Where a drone's hollow arm folds through 131°, an 18.5 mm corrugated conduit with the motor's leads comes out of the arm's root and bends, and this liner keeps it off the metal edge. It sits in a 36 mm hole through a 6 mm floor, whose outer face closes against the other half of the hinge, and behind the floor begins the arm tube with a bore of 46 mm. The conduit slides through at every fold and pulls the liner either way; 400 are needed a year.

The conduit needs a smooth, rounded way round a sharp corner, and the liner must not stand proud of a face that closes. I print it in PA12: it is tough, slides well against the conduit, and 400 small pieces a year fit in a few builds.

The bore is 21 mm, 2.5 mm more than the conduit. At the outer face it opens with a radius of 7 mm, almost the whole thickness of the ring there, so the conduit bends over a curve. That face stays 0.3 mm below the floor's surface.

The body is 35.7 mm across, which leaves room for adhesive in the 36 mm hole. Behind the floor a 41.7 mm flange stops it from being pulled outward, and still clears the 46 mm tube. From there the liner tapers to its inner end, 10.7 mm from the outer face, where the bore is rounded at 3 mm.

CAD program (CadQuery, mm):

```python
"""Socket liner. Its flange lies on the socket's floor, inside the tube"""

import cadquery as cq

LINER_BORE = 21
LINER_MOUTH = (36, 8)
SOCKET_FLOOR = 6

bore, r, end = LINER_BORE / 2, LINER_MOUTH[0] / 2 - 0.15, SOCKET_FLOOR + 5

result = (
    cq.Workplane("XZ")
    .moveTo(bore + 7, 0.3)
    .lineTo(r, 0.3)
    .lineTo(r, SOCKET_FLOOR)
    .lineTo(r + 3, SOCKET_FLOOR)
    .lineTo(r + 3, SOCKET_FLOOR + 1.5)
    .lineTo(bore + 4, end)
    .lineTo(bore + 3, end)
    .tangentArcPoint((bore, end - 3), relative=False)
    .lineTo(bore, 0.3 + 7)
    .tangentArcPoint((bore + 7, 0.3), relative=False)
    .close()
    .revolve(360, (0, 0), (0, 1))
)
```
